A control cabinet and its operator console are built separately and then bolted together, and each needs an end wall at the joint, 600 walls a year in all. The wall is welded inside a shell 366 wide between its inner faces, whose roof underside is 968 above the floor plate and whose upper corners have a 4 mm inside radius. Taking heights from the floor plate and widths from the middle, M6 screws join the two walls at ±167, at 170, 490 and 810 up, a gland for the mains conduit needs a 25.5 hole at -130, 20 up, and cooling air and loose cables cross within 140 of the middle, between 80 and 820 up.

The wall has to tie two sheet shells together yet hardly obstruct what passes between them. That makes it a frame, laser cut from 2 mm DC01 with no bends. Both shells can use the same blank, because the two walls lie back to back with their holes in line.

It is 366 x 967 and starts 1 mm above the floor plate, so it doesn't hold the shell off its feet. The window is 300 x 890 with 20 mm corners. It leaves 33 mm at each side, and the M6 holes sit near the middle of that strip, 16 mm from the outer edge.

The bottom strip is 39 mm high and takes the conduit's hole with 6 mm of metal below and 7 mm above. The conduit therefore gets its own gripped passage, and the other cables use the window.

The part in CadQuery (millimetres):

```python
"""Partition. Heights run along y from the ground, so the floor plate's top is at y = 130; x = 0 is the middle."""

import cadquery as cq


CLEAR = {3: 3.4, 4: 4.5, 5: 5.5, 6: 6.6, 8: 9, 10: 11, 12: 13.5, 14: 15.5, 16: 17.5, 24: 26}
FRAME_FOOT, FRAME_TUBE, FLOOR_T = 20, (50, 100, 4), 10  # clear of the floor, box tube, floor plate
FLOOR = FRAME_FOOT + FRAME_TUBE[1] + FLOOR_T
TOP, HALF = 1100, 185  # cabinet: height of its top, half its width
SHEET, BEND_R = 2, 4
CONDUIT = {"x": -130, "high": 20, "hole": 25.5}  # guards the mains lead as far as the isolator
SHELL_BOLTS = [(x, z) for x in (-167, 167) for z in (300, 620, 940)]


def panel(x0, x1, y0, y1):
    """A rectangular piece of sheet, from z = 0 up."""
    return cq.Workplane("XY").box(x1 - x0, y1 - y0, SHEET, centered=False).translate((x0, y0, 0))


def make_partition():
    w = HALF - SHEET
    wall = panel(-w, w, FLOOR + 1, TOP - SHEET).edges("|Z and >Y").fillet(BEND_R)
    window = panel(-150, 150, 170, 1060).edges("|Z").fillet(20)  # open for air and cables
    bolt_holes = cq.Workplane("XY").pushPoints(SHELL_BOLTS).circle(CLEAR[6] / 2).extrude(SHEET)
    conduit_hole = (
        cq.Workplane("XY")
        .center(CONDUIT["x"], FLOOR + CONDUIT["high"])
        .circle(CONDUIT["hole"] / 2)
        .extrude(SHEET)
    )
    return wall.cut(window).cut(bolt_holes).cut(conduit_hole)


result = make_partition()
```
